This guard keeps feet and fingers off a robotic mower's blades and moves up and down with them. Dimensions are in mm from the disc's axis, with the blades' underside at z = 40.

- The blades sweep a circle of 180 diameter at 3,100 rpm.
- A 12 mm test finger must not reach them from the side; grass must, from front and rear.
- Fixing points: four 6.1 bosses facing down at z = 64, on a radius of 27, at 30°, 120°, 210° and 300°, with 2.3 pilot holes.
- It is fitted over a hub that turns in its middle: a 20 shank with a 34 flange below. The flange and its screws reach up to z = 58.
- Motor screw heads hang down to z = 69.8 on a radius of 19.
- A wall stands 110 behind the axis. At the highest setting the floor above is at z = 76 on this scale, with two bosses down to 68.5 at a radius of 62.
- Stones, wet clippings, frost-free storage. 20,000 a year.

Polypropylene bends when a stone hits it, and wet clippings don't stick to it much. A shallow dish, 2.5 mm thick, screws to the four bosses. Its 38 mm centre hole passes over the hub's flange.

The outside is 200 mm across. The rim's inner face runs about 7 mm outside the blade tips and reaches 6 mm below the blades, so a toe meets the rim first. A closed rim would press the grass flat before it was cut. At front and rear I therefore cut 15 slots each, 8 mm wide and 8° apart. They reach 2 mm above the blades' underside, let the grass stand, and stop a 12 mm finger. The sides stay closed.

Twelve radial ribs on top stiffen the dish. They rise to z = 68, which clears the motor's screw heads. Slots and ribs all open along the axis, so the mould needs no slides.

The model, in build123d:

```python
"""Shield."""

import math
from build123d import *

CUT = Mode.SUBTRACT


def around(radius, count, start=0):
    return [(radius * math.cos(a), radius * math.sin(a)) for a in (math.radians(start + k * 360 / count) for k in range(count))]


CLEAR_3 = 3.3
CUT_Z = 40
SHIELD_SCREWS = around(27, 4, 30)
SHIELD_Z = 64
SHIELD_R = 100
GUARD, COMB_SLOT, COMB_PITCH, COMB_SLOTS = 6, 8, 8, 15  # the shield's rim reaches this far under the blades; its slots pass grass, and no 12 mm finger


def lean(length, degrees):
    return abs(length) * math.tan(math.radians(degrees))


def oblong(length, width, radius, x=0, y=0):
    return [(x + a * length / 2, y + b * width / 2, radius) for a, b in ((-1, -1), (1, -1), (1, 1), (-1, 1))]


def outline(corners, inset=0, z=0):
    """A closed wire through anticlockwise corners (x, y, radius), drawn in by inset."""
    corners, ends, edges = [(*corner, 0)[:3] for corner in corners], [], []
    for before, (x, y, r), after in zip(corners[-1:] + corners, corners, corners[1:] + corners[:1]):
        a, b = Vector(x - before[0], y - before[1]).normalized(), Vector(after[0] - x, after[1] - y).normalized()
        turn, inward = math.atan2(a.cross(b).Z, a.dot(b)), Vector(-(a + b).Y, (a + b).X).normalized()
        at, sign = Vector(x, y, z) + inward * (inset / math.cos(turn / 2)), math.copysign(1, turn)
        r = r and max(r - sign * inset, 0.3)
        run = r * abs(math.tan(turn / 2))
        ends.append((at - a * run, at + inward * (sign * r * (1 / math.cos(turn / 2) - 1)), at + b * run, r))
    for (start, middle, end, r), following in zip(ends, ends[1:] + ends[:1]):
        if r:
            edges.append(Edge.make_three_point_arc(start, middle, end))
        edges.append(Edge.make_line(end, following[0]))
    return Wire(edges)


def prism(corners, z0, z1, draft=0, inset=0):
    """The outline at z0, carried to z1 and narrowed by the draft."""
    if not draft:
        return Solid.extrude(Face(outline(corners, inset, z0)), (0, 0, z1 - z0))
    return Solid.make_loft([outline(corners, inset, z0), outline(corners, inset + lean(z1 - z0, draft), z1)], True)


def across(corners, inset=0, half=300):
    """A side view (x, z), carried right across the mower."""
    return Plane.XZ * prism(corners, -half, half, inset=inset)


def turned(profile):
    """A section (r, z) or (r, z, radius), revolved about z."""
    return Solid.revolve(Plane.XZ * Face(outline(profile)), 360, Axis.Z)


def peg(d, z0, z1, draft=0):
    """A round of diameter d at z0, narrowed by the draft towards z1."""
    return turned([(0, z0), (d / 2, z0), (d / 2 - lean(z1 - z0, draft), z1), (0, z1)])


def rib(a, b, thick, z0, z1):
    """A drafted wall from a to b, with its root at z0."""
    run = Vector(*b[:2]) - Vector(*a[:2])
    return Location((*a[:2], 0), math.degrees(math.atan2(run.Y, run.X))) * prism(oblong(run.length, thick, 0, run.length / 2), z0, z1, 0.6)


def at(places, shape):
    return [Pos(*place[:2]) * shape for place in places]


rim, foot = CUT_Z + 2, CUT_Z - GUARD
with BuildPart() as shield:
    add(turned([(19, SHIELD_Z - 2.5), (50, SHIELD_Z - 2.5, 20), (SHIELD_R - 4, 54.5, 4), (SHIELD_R - 2.8, rim), (SHIELD_R - 2.7, foot, 0.8), (SHIELD_R - 0.1, foot, 0.8),
                (SHIELD_R, rim), (SHIELD_R, rim + 2), (SHIELD_R - 1.8, 56.7, 6.5), (50, SHIELD_Z, 22), (19, SHIELD_Z)]))
    # The rim is closed at the sides, and a comb at the front and the rear
    for middle in (0, 180):
        with PolarLocations(SHIELD_R, COMB_SLOTS, middle - COMB_PITCH * (COMB_SLOTS - 1) / 2, COMB_PITCH * COMB_SLOTS):
            add(prism(oblong(10, COMB_SLOT, 0), foot, rim, 3), mode=CUT)
    with PolarLocations(0, 12, 15):
        add(rib((20, 0), (86, 0), 1.8, 55, 70) & across([(18, SHIELD_Z - 1), (50, SHIELD_Z - 1), (90, 56.8), (90, 58.8), (44, SHIELD_Z + 4), (18, SHIELD_Z + 4)]))
    add(at(SHIELD_SCREWS, peg(CLEAR_3, 60, 65)), mode=CUT)

result = shield.part
```
